- Keeps water from running down beside a motor plug into a drone's electronics bay.
- Plug: 21 x 8 mm with round ends, passing straight down through the bay's cover into a controller.
- Cover: its opening is 21.6 x 8.6 mm, on the same centre.
- Gap between the cover's underside and the controller's flat top: 3 mm.
- The seal lies on the controller before the cover goes on; the plug is pushed through last and pulled out for repairs.
- No load but its own squeeze. Spray, washing, and warmth from the controller.
- 1,200 a year.

Water can come through the 0.3 mm gap round the plug, so the seal has to close on the plug's sides and against the cover at once. A flat ring of closed-cell foam does both, and a steel-rule die cuts it from sheet in one stroke.

It is 4 mm thick in a 3 mm gap. The 1 mm of squeeze presses it on cover and controller and takes up their tolerances without lifting the cover.

The opening is 20.6 x 7.6 mm, 0.4 mm smaller than the plug each way, so the foam grips it but still lets it through. Outside it measures 28 x 15 mm. That leaves a band 3.7 mm wide, of which 3.2 mm lies under solid cover all round.

The model, in CadQuery:

```python
"""Plug seal. z = 0 on the controller's top; the origin lies on the motor's axis, and the plug's centre at x = PHASE_X."""

import cadquery as cq

SOFT_GRIP = 0.4
PHASE_X = -30.5
PHASE_PLUG = (21, 8)
PLUG_SEAL_T, PLUG_SEAL_W = 4, 3.5


def phase_outline(play=0):
    return cq.Workplane("XY", origin=(PHASE_X, 0, 0)).slot2D(
        PHASE_PLUG[0] + play, PHASE_PLUG[1] + play, 90
    )


thickness = PLUG_SEAL_T

result = (
    phase_outline(2 * PLUG_SEAL_W)
    .extrude(thickness)
    .cut(phase_outline(-SOFT_GRIP).extrude(thickness))
)
```
